One structure must carry an amplifier's controls, sockets and 200 W supply. Datum: the bay's top rear edge, at the underside of the top board, at mid-width. Controls show upward through a window 306 wide and 78 deep, with the top board lying over whatever runs further forward, up to 130 deep. The bay is 319 wide; at the rear the cabinet's sides stand 381 apart. Rearward it closes an opening 319 wide and 182 high; fixing lines are 179.5 either side, at 48, 122 and 196 down, and three at 196 down, 0 and 100 either side. Fit eleven potentiometers (M7 bushes, 300 degrees, at least 25 mm apart for fingers), XLR sockets (22 mm), 6.35 and 3.5 mm jacks, a 16 mm lamp and a C14 inlet (27.5 × 47.5). It screens the preamplifier, except over an antenna at the front right, 100 × 20. Two M4 handle screws, 76 either side and 90 forward, pull up with 380 N each. It sheds 15 W. 3,000 a year; our tumbler takes small parts only.

The controls and some sockets face up, the mains inlet and the other sockets face back, so one sheet with a single fold carries them all and earths everything together. I use 2 mm 5052-H32 aluminium: it folds without cracking on a 2 mm inside radius, and spreads the 15 W. It is laser-cut, brushed by hand because it won't go in the tumbler, folded and black anodised, with the earth points masked.

The panel is 318 wide, 0.5 mm clear of the bay on each side, and 124 deep, so it runs on under the top board as a screen. A 103 by 24 mm corner is cut away over the antenna. The rear plate widens to 380 to reach the fixing lines. Its shoulders start 8 mm down, clear of the bend.

Within a channel the potentiometers stand 31.75 mm apart in two rows 30.5 apart, each with eleven engraved ticks over 300 degrees. Their 7.8 mm holes give the M7 bushes play, since all are soldered to one board.

The 7.4 mm holes take clinched nuts from below, so the handle's pull presses the sheet against the wood.

The model, in CadQuery:

```python
"""Chassis."""

import cadquery as cq

WIDTH, DEPTH, HEIGHT = 419, 229, 356
BOARD = 18
PROUD = 1
WALL = BOARD + PROUD
INNER_W, INNER_H, BOARD_W = WIDTH - 2 * WALL, HEIGHT - 2 * WALL, DEPTH - 2 * PROUD
CLEAT_W = 22
CLEAR = 4.5
PLAY = 0.5
UPRIGHT_PITCH = 74  # between the cabinet's four screws down each side; the rear plate takes the upper three
CLEAT_X = (INNER_W - CLEAT_W) / 2
PARTITION_W = INNER_W - 2 * CLEAT_W
PARTITION_T = 9
COMPARTMENT_W = PARTITION_W - 2 * PARTITION_T
LOOP_X = 76
LOOP_Y = 23.5
SHEET, BEND_R, PANEL_W, PANEL_D = 2, 2, COMPARTMENT_W - 2 * PLAY, 124  # it runs on under the top board and screens the whole preamplifier
ANTENNA_CUT, CUT_R = (103, 24), 3  # its front right corner is cut away over the radio's antenna
PANEL_NUTS, PANEL_NUT_HOLE = [(x, LOOP_Y - BOARD_W / 2) for x in (-LOOP_X, LOOP_X)], 7.4  # the handle's rear screws draw it up to the top board
CHANNEL_X, KNOB_PITCH, MASTER_X, FRONT_ROW, REAR_ROW, MINI_X = (-120.5, -12), 31.75, 125, -51.5, -21, 95
KNOBS = {f"{name} {channel}": (x + column * KNOB_PITCH, y) for channel, x in zip("AB", CHANNEL_X) for name, column, y in
         [("level", 0, FRONT_ROW), ("bass", 1, FRONT_ROW), ("middle", 2, FRONT_ROW), ("treble", 1, REAR_ROW), ("reverb", 2, REAR_ROW)]}
KNOBS["master"] = MASTER_X, FRONT_ROW
COMBO_AT, JACK_AT, LAMP_AT = (CHANNEL_X[0], REAR_ROW), (CHANNEL_X[1], -23), (MASTER_X, REAR_ROW)
MINI_JACKS, LED_AT, BUTTON_AT = [(MINI_X, -12.5), (MINI_X, -29.5)], (MINI_X, -43.5), (MINI_X, FRONT_ROW)
TICKS, TICK_R, TICK_L, TICK_W, TURN = 11, 11, 3, 0.45, 300
XLR_HOLE = 22
XLR_SCREWS = [(-9.9, 9.9), (9.9, -9.9)]
PREAMP_POSTS = [(x, -88) for x in (-132, -44, 44, 132)]
CHASSIS_W = INNER_W - 2 * PLAY
PLATE_H = 206
PLATE_SHOULDER = 8
HEM_PITCH = 100
INLET_AT, INLET_CUT, INLET_R = (-132, -130), (27.5, 47.5), 1.5  # IEC 60320 C14
EARTH_AT = (-100, -95)
BOND_AT = (-84, -95)
CLIP_AT = (-92, -140)
SUPPLY_AT = (25, -150)
SUPPLY_HOLES = [(x, y) for x in (-75, 75) for y in (-15, 15)]
OUTPUT_AT = (30, -80)
OUTPUT_POSTS = [(x, y) for x in (-75, 75) for y in (-30, 30)]  # from the output board's middle
LINE_AT = (-50, 18)
DIRECT_AT = -95, OUTPUT_AT[1] + LINE_AT[1]  # too shallow to reach the board, it stands beside it on a lead
SPREADER_HOLES = [(0, -20), (0, 20)]
UPRIGHT_HOLES = [(k - 1.5) * UPRIGHT_PITCH for k in range(4)]
SIDE_SCREWS = [(s * CLEAT_X, z) for z in UPRIGHT_HOLES for s in (-1, 1)]
PANEL_Z = INNER_H / 2  # above the cabinet's middle
HEM_SCREWS = [(x, UPRIGHT_HOLES[1]) for x in (-HEM_PITCH, 0, HEM_PITCH)]
PLATE_SCREWS = SIDE_SCREWS[2:] + HEM_SCREWS


def about(centre, points):
    return [(centre[0] + x, centre[1] + y) for x, y in points]


PANEL_HOLES = {7.8: [*KNOBS.values(), BUTTON_AT], XLR_HOLE: [COMBO_AT], 3.2: about(COMBO_AT, XLR_SCREWS), 3.6: [LED_AT], 10: [JACK_AT], 6.6: MINI_JACKS, 16.5: [LAMP_AT]}
PLATE_HOLES = {CLEAR: about((0, -PANEL_Z), PLATE_SCREWS) + about(SUPPLY_AT, SUPPLY_HOLES), 10: about(OUTPUT_AT, [LINE_AT]), XLR_HOLE: [DIRECT_AT],
               3.2: about(DIRECT_AT, XLR_SCREWS), 3.6: about(OUTPUT_AT, OUTPUT_POSTS + SPREADER_HOLES)}
PANEL_REAMED, PLATE_REAMED = {4.2: PREAMP_POSTS, PANEL_NUT_HOLE: PANEL_NUTS}, {4: [EARTH_AT, BOND_AT, CLIP_AT]}  # for self-clinching standoffs, nuts and studs


def antenna_cut():
    return (
        cq.Workplane("XY")
        .pushPoints([(PANEL_W / 2, -PANEL_D)])
        .rect(2 * ANTENNA_CUT[0], 2 * ANTENNA_CUT[1])
        .extrude(-SHEET)
        .edges("|Z")
        .fillet(CUT_R)
    )


BEHIND = cq.Plane(origin=(0, 0, 0), xDir=(-1, 0, 0), normal=(0, 1, 0))

chassis = (
    cq.Workplane("YZ")
    .moveTo(-PANEL_D, 0)
    .lineTo(-SHEET - BEND_R, 0)
    .tangentArcPoint((0, -SHEET - BEND_R), relative=False)
    .lineTo(0, -PLATE_H)
    .lineTo(-SHEET, -PLATE_H)
    .lineTo(-SHEET, -SHEET - BEND_R)
    .tangentArcPoint((-SHEET - BEND_R, -SHEET), relative=False)
    .lineTo(-PANEL_D, -SHEET)
    .close()
    .extrude(CHASSIS_W / 2, both=True)
)

shoulders = (
    cq.Workplane(BEHIND)
    .pushPoints([(-CHASSIS_W / 2, 0), (CHASSIS_W / 2, 0)])
    .rect(CHASSIS_W - PANEL_W, 2 * PLATE_SHOULDER)
    .extrude(-PANEL_D)
    .edges("|Y")
    .fillet(CUT_R)
)
chassis = chassis.cut(shoulders).cut(antenna_cut())

for face, holes in (("XY", PANEL_HOLES | PANEL_REAMED), (BEHIND, PLATE_HOLES | PLATE_REAMED)):
    for d, places in holes.items():
        chassis = chassis.cut(cq.Workplane(face).pushPoints(places).circle(d / 2).extrude(-SHEET))

inlet = (
    cq.Workplane(BEHIND)
    .pushPoints([INLET_AT])
    .rect(*INLET_CUT)
    .extrude(-SHEET)
    .edges("|Y")
    .fillet(INLET_R)
)
chassis = chassis.cut(inlet)

ticks = cq.Workplane("XY").polarArray(TICK_R, 90 - TURN / 2, TURN, TICKS).rect(TICK_L, TICK_W).extrude(-0.3)
for x, y in KNOBS.values():
    chassis = chassis.cut(ticks.translate((x, y, 0)))

result = chassis
```
